The bar joins a linear motor's potted coils to the bridge that carries them, and takes away their 22 W. Datum, mm: x 0 on the bridge's screw line, z 0 at the coils' mid-plane, y along travel.

- Bridge: underside at z 23.5, M4 screws at y ±50 and ±110.
- Coil block: 246 long, 10.5 thick, from x 1.5 toward +x. Epoxy is cast onto the bar.
- Circuit board behind the block: 10.2 high, 1.6 thick, its back at x -0.1. Live tracks and solder there need 1.4 of air. Five wires are soldered to its middle, within y ±15, from the -x side.
- An earth lug, toothed to bite through anodising, and a cable clip, each on M3, at (y -10, z 19) and (y 7, z 14).
- Free room: x -9.5 to 9.8, down to z -9.

In a crash the 0.9 kg of coils stops at 255 m/s²; with 96 N of thrust that is 330 N along y. Cleanroom, 80 a year.

Heat and thrust both leave the coils through this piece, so it is solid metal: 6061-T6 flat bar, milled and anodised, 17 x 31.5 x 246 mm.

- **Heat:** over the 18 mm above the coils, 22 W costs about 22 x 0.018 / (167 x 0.017 x 0.246) = 0.6 K.
- **Groove:** 10.5 mm high, it holds the block by 7 mm above and below along its whole length, so the bond spreads the 330 N.
- **Relief:** behind the board the groove is 2.5 mm deeper over 9 mm of height. This keeps tracks and solder off the metal, while narrow ledges still carry the board's edges. The solder sets the depth: a joint 1 mm high keeps 1.5 mm of air, where a relief of 1.5 mm would do for the flat tracks but leave the joint only 0.5 mm. Behind the relief there is still 5.9 mm of metal.
- **Window:** 30 mm long and 7.5 mm deep in the back, it bares the pads for soldering. The 9.5 mm left behind it takes the M3 threads for lug and clip.
- **Fixing:** four M4 threads, 9 mm deep, in the top face.
- **Lower lip:** it ends at z -8, 1 mm above the limit.

CAD program (CadQuery, mm):

```python
"""Coil bar."""

import cadquery as cq

HEIGHT = 86
FLOOR_Z = 12
YOKE_T = 6
SPINE_H = 22
MOTOR_X, MOTOR_Z = -1.5, FLOOR_Z + YOKE_T + SPINE_H / 2
FORCER_L = 246
FORCER_T = 10.5
FORCER_ROOT = -42.5
BOARD_T = 1.6
BAR_X, BAR_W, BAR_LIP, BAR_WINDOW, BAR_RELIEF = -45.5, 17, 8, (7.5, 30), (2.5, 9)
BAR_SCREW_Y = (-110, -50, 50, 110)
BAR_EARTH = (-10, 19)
BAR_CLIP = (7, 14)
BRIDGE_Z = 52.5
BAR_TOP, GROOVE_X = BRIDGE_Z - MOTOR_Z, MOTOR_X + FORCER_ROOT - BOARD_T - BAR_X
WINDOW_M = 3
BAR_SCREW_M, BAR_SCREW_PITCH, BAR_SCREW_THREAD = 4, 0.7, 9

bar = (
    cq.Workplane("XY", origin=(0, 0, -BAR_LIP))
    .box(BAR_W, FORCER_L, BAR_TOP + BAR_LIP, centered=(True, True, False))
)
groove = cq.Workplane("XY", origin=(GROOVE_X + BAR_W / 2, 0, 0)).box(BAR_W, FORCER_L, FORCER_T)
# keeps tracks and solder joints off the metal
relief = cq.Workplane("XY", origin=(GROOVE_X, 0, 0)).box(2 * BAR_RELIEF[0], FORCER_L, BAR_RELIEF[1])
# bares the cable pads, and leaves the board's ledges whole
window = cq.Workplane("XY", origin=((BAR_WINDOW[0] - BAR_W) / 2, 0, 0)).box(*BAR_WINDOW, HEIGHT)
bar = bar.cut(groove).cut(relief).cut(window)

# earth and clip screws
window_threads = (
    cq.Workplane("YZ", origin=(BAR_WINDOW[0] - BAR_W / 2, 0, 0))
    .pushPoints([BAR_EARTH, BAR_CLIP])
    .circle(WINDOW_M / 2)
    .extrude(BAR_W - BAR_WINDOW[0])
)
bar = bar.cut(window_threads)

# bar screws: tap drill, then thread
top = cq.Workplane("XY", origin=(0, 0, BAR_TOP))
screws = [(0, y) for y in BAR_SCREW_Y]
bar = (
    bar.copyWorkplane(top)
    .pushPoints(screws)
    .hole(BAR_SCREW_M - BAR_SCREW_PITCH, BAR_SCREW_THREAD + 3 * BAR_SCREW_PITCH)
    .copyWorkplane(top)
    .pushPoints(screws)
    .hole(BAR_SCREW_M, BAR_SCREW_THREAD)
)

result = bar
```
